The power board at the tail of a camera drone needs a guard around its sides and rear, which also carries a light antenna bracket; 300 are needed a year. Measured from the aircraft's centre toward the tail and up from the floor plate, the board is 36 mm wide and runs from 55 to 104 mm, a second plate lies 23 mm up, and two 6 mm posts stand between the plates at 109.5 mm, 13.5 mm to each side. The bracket and its load, some 30 g at up to 4 g, bear on a flat rear face at 114.3 mm, held by two 2.2 mm screws 5 mm to each side and 17.5 mm up, and a module's lead must enter beneath; the board gets warm and wants air.

The posts and plates are already there, so the shell borrows them. It slides over both posts on 6.3 mm bores and is 22.8 mm high, so the upper plate traps it with 0.2 mm of play and it needs no screws of its own. It is printed in PA12 powder, as 300 a year don't repay a mould.

The side walls are 1.6 mm thick and stand 37.2 mm apart, 0.6 mm clear of the board on each side. At the rear they join a solid block 9.5 mm deep, which holds the post bores and two 1.7 mm pilot holes, 8 mm deep, for the bracket's screws. The lowest 9 mm of this block is cut away, and the module's lead enters there. A 9 × 11 mm window in each side lets warm air out.

The part in CadQuery (millimetres):

```python
"""Tail shell. Slides over the two posts; its origin lies on top of the floor plate (Z_BAY), under the aircraft's centre, and +y points to the tail."""

import cadquery as cq

PLATE = 3
ARM_T = 8
POST_L = 20
Z_BOTTOM = 66
Z_ARM = Z_BOTTOM + PLATE
Z_MIDDLE = Z_ARM + ARM_T
Z_BAY = Z_MIDDLE + PLATE
Z_TOP = Z_BAY + POST_L
Z_TAIL = Z_TOP + PLATE
TAPPING_PILOT, PILOT_DEPTH = 1.7, 8
SLEEVE_BORE = 6.3  # a printed sleeve over a 6 mm standoff
TAIL_POST = (13.5, 109.5)
BODY_HALF = 42
PANEL_WALL = 1.6
SHELL_HALF, SHELL_Y, Z_SHELL_STEP = 20.2, (53, 114.3), 89
GPS_Z = 92
WEB_SCREW = (5, 5.5)


def both_sides(half):
    """The nodes of the +x half, in order, and their twins in reverse."""
    return half + [(-x, y) for x, y in reversed(half)]


def pair(x, y):
    return [(x, y), (-x, y)]


front, rear = SHELL_Y
height, inner, block = Z_TAIL - Z_BAY - 0.2, SHELL_HALF - PANEL_WALL, TAIL_POST[1] - 4.7

shell = (
    cq.Workplane("XY")
    .polyline(both_sides([(inner, block), (inner, front), (SHELL_HALF, front), (SHELL_HALF, 106), (17, rear)]))
    .close()
    .extrude(height)
)
shell = shell.edges("|Z").edges("<X or >X").edges(">Y").fillet(6)
shell = shell.edges("|Z").edges(">Y").fillet(3)

bores = cq.Workplane("XY").pushPoints(pair(*TAIL_POST)).circle(SLEEVE_BORE / 2).extrude(height)
step = (
    cq.Workplane("XY", origin=(0, block, 0))
    .box(2 * BODY_HALF, POST_L, Z_SHELL_STEP - Z_BAY, centered=(True, False, False))
)
window = (
    cq.Workplane("YZ")
    .center(95, 14)
    .rect(9, 11)
    .extrude(SHELL_HALF, both=True)
    .edges("|X")
    .fillet(2)
)
pilots = (
    cq.Workplane("XZ", origin=(0, rear, 0))
    .pushPoints(pair(WEB_SCREW[0], GPS_Z + WEB_SCREW[1] - Z_BAY))
    .circle(TAPPING_PILOT / 2)
    .extrude(PILOT_DEPTH)
)

result = shell.cut(bores).cut(step).cut(window).cut(pilots)
```
